- Closes the hole in an oven door's front sheet behind a control pod, and keeps the door's mineral wool away from the electrics.
- Datum: the pod's centre, seen from the front; depths from the front sheet's inner face.
- The hole lies within 107 mm to left and right, 194 mm below and 69 mm above.
- The touch panel reaches 6 mm deep. Its plugs go in from below, in front of the front sheet. A 9 mm cable loom needs room for a 240 mm loop, so that the pod can be drawn off.
- The loom leaves downward, 98 mm to the left, in a 20 mm bush, and must be tied inside.
- Four M5 screws come from behind through the front sheet into the pod's bars, 100 mm to each side and 205 mm above and below.
- A door tube stands 116 mm to the left. The door's rear sheet is at depth 78, and 40 mm of wool must remain in front of it.
- Dry and warm; 120 a year.

The depth is a bargain between cable and insulation. I chose 36 mm: the loom's loop fits behind the touch panel, and 42 mm remain to the rear sheet for the wool.

The box is 228 x 390 mm, which covers the hole and leaves 2 mm to the door tube. It carries nothing but a cable, so 0.8 mm sheet will do. Galvanised steel needs no paint in a place that nobody sees. It is cut by laser and folded from one blank. Its four corners are then welded from outside, under extraction because of the zinc fume, and only there does it get zinc paint.

Feet 17 mm wide fold out at top and bottom, with four 6.5 mm holes. The screws that hold the pod's bars pass through them, so the box needs no fixings of its own.

The cable leaves through a 20 mm hole in the lower wall, near the hinge side, and a bush there covers the sheet's edge. Above it, two 3 x 6 mm slots in the back leave a 6 mm web for a cable tie, so a pull on the loom does not reach the plugs.

The model, in CadQuery:

```python
"""Back box. The origin is in the middle of its back, 36 behind the front sheet's inner face; x runs to the left as seen from the front, y up and z rearward."""

import cadquery as cq

ROOMY = {4: 5.5, 5: 6.5, 6: 8}
SKIN = 1
POD_X = -303
POD_Z = (1146, 1570)
POD_BAR = 12
POD_HOLES = 200
BACK_BOX, BACK_BOX_FOOT, BOX_T, BOX_BUSH, DOOR_CABLES_X = (228, 390, 36), 17, 0.8, 20, -401  # shuts the door behind the pod, and holds the slack of its cables
TIE_SLOT = (3, 6)
TIE_WEB = 6


def middle(ends):
    return (ends[0] + ends[1]) / 2


POD_BAR_Z = (POD_Z[0] + SKIN + POD_BAR / 2, POD_Z[1] - SKIN - POD_BAR / 2)

wide, high, deep = BACK_BOX
half, sole = high / 2, BOX_T - deep
bend, side = 2 * BOX_T, wide / 2
flat = half - bend
sheet_side = side - BOX_T - 0.2

# back, end walls and feet, folded from one sheet
face_side = [(-half - BACK_BOX_FOOT, sole), (-half, sole), (-half, 0), (half, 0), (half, sole), (half + BACK_BOX_FOOT, sole)]
far_side = [
    (half + BACK_BOX_FOOT, -deep), (half - BOX_T, -deep), (half - BOX_T, -BOX_T),
    (-half + BOX_T, -BOX_T), (-half + BOX_T, -deep), (-half - BACK_BOX_FOOT, -deep),
]
sheet = (
    cq.Workplane("YZ", origin=(-sheet_side, 0, 0))
    .polyline(face_side + far_side).close()
    .extrude(2 * sheet_side)
)
# inside of the bends
sheet = (
    sheet.edges("|X")
    .filter(lambda e: abs(e.Center().y) < half + 0.1 and 0.1 - deep < e.Center().z < -0.1)
    .fillet(BOX_T)
)
# outside of the bends
sheet = (
    sheet.edges("|X")
    .filter(lambda e: abs(e.Center().y) < half + 0.1 and (e.Center().z > -0.01 or e.Center().z < 0.01 - deep))
    .fillet(bend)
)

# corner reliefs, filled by the weld
reliefs = (
    cq.Workplane("XY", origin=(0, 0, -bend))
    .rarray(wide, 1, 2, 1)
    .rect(2 * bend, high + 10)
    .extrude(bend + 1)
)
sheet = sheet.cut(reliefs)

# a cheek folded forward at each side
turn = (
    cq.Workplane("XZ", origin=(0, flat, 0))
    .polyline([
        (side - bend - 1, 0), (side, 0), (side, -bend - 1),
        (side - BOX_T, -bend - 1), (side - BOX_T, -BOX_T), (side - bend - 1, -BOX_T),
    ])
    .close()
    .extrude(2 * flat)
    .edges(cq.selectors.NearestToPointSelector((side - BOX_T, 0, -BOX_T))).fillet(BOX_T)
    .edges(cq.selectors.NearestToPointSelector((side, 0, 0))).fillet(bend)
)
cheek = (
    cq.Workplane("YZ", origin=(side - BOX_T, 0, 0))
    .center(0, -(deep + bend) / 2)
    .rect(high, deep - bend)
    .extrude(BOX_T)
    .edges("|X").edges("<Z").fillet(bend)
)
cheek = cheek.union(turn)
box = sheet.union(cheek).union(cheek.mirror("YZ"))

# bush for the door's cables
bush = (
    cq.Workplane("XZ", origin=(POD_X - DOOR_CABLES_X, 8 - half, -deep / 2))
    .circle(BOX_BUSH / 2)
    .extrude(16)
)

# screws into the pod's bars
screws = (
    cq.Workplane("XY", origin=(0, 0, -deep - 1))
    .rarray(POD_HOLES, POD_BAR_Z[1] - POD_BAR_Z[0], 2, 2)
    .circle(ROOMY[5] / 2)
    .extrude(4)
)

# two slots at the tie point; the tie goes round the web between them
slots = (
    cq.Workplane("XY", origin=(POD_X - DOOR_CABLES_X - 5, 1250 - middle(POD_Z), -3))
    .rarray(TIE_WEB + TIE_SLOT[0], 1, 2, 1)
    .rect(*TIE_SLOT)
    .extrude(6)
)

result = box.cut(bush).cut(screws).cut(slots)
```
